This small bearing carries a swivelling clock case on its stand and supplies about half of the friction that keeps the case aimed. Above it turns the flat face of a steel hexagon, 5.5 mm across flats; 0.7 mm below that face lies the crest of a fixed horizontal tube of 9 mm diameter. A vertical 4 mm pin passes through the middle. The load is a steady 17 N, and 10 to 13 N·mm of friction is wanted at the hexagon, without stick or squeak. All sliding must take place there, so that the tube's plating isn't worn. It works dry and indoors; 20,000 a year.

A flat washer would touch the round tube along one line and could turn on it. So the underside is a saddle of 4.5 mm radius, which fits the tube and can't rotate, and the flat top is the only sliding face.

PA6 slides dry on steel, and moulding gives the saddle at no extra operation. At a coefficient of 0.25 to 0.3, 17 N at a mean radius of 2.5 mm makes 11 to 13 N·mm. The real coefficient has to be tested.

The outside is 6.5 mm, just more than the hexagon's corners at 6.35 mm, so they don't dig into an edge. The contact area is about 12 mm², for a pressure of 1.4 MPa. The saddle is 0.7 mm thick on the crest and 2.1 mm at its sides. A 4.2 mm bore clears the pin.

CAD program (CadQuery, mm):

```python
"""Nylon washer. Flat on top for the nut, and saddled below, so that it lies on the tube and can't turn."""

import cadquery as cq

FLOAT = 0.7
WASHER_BORE = 4.2
SADDLE_D = 6.5
TUBE_D = 9

tube = (
    cq.Workplane("YZ", origin=(0, 0, -FLOAT - TUBE_D / 2))
    .circle(TUBE_D / 2)
    .extrude(TUBE_D / 2, both=True)
)

saddle = (
    cq.Workplane("XY")
    .circle(SADDLE_D / 2)
    .circle(WASHER_BORE / 2)
    .extrude(-TUBE_D / 2)
    .cut(tube)
)

result = saddle
```
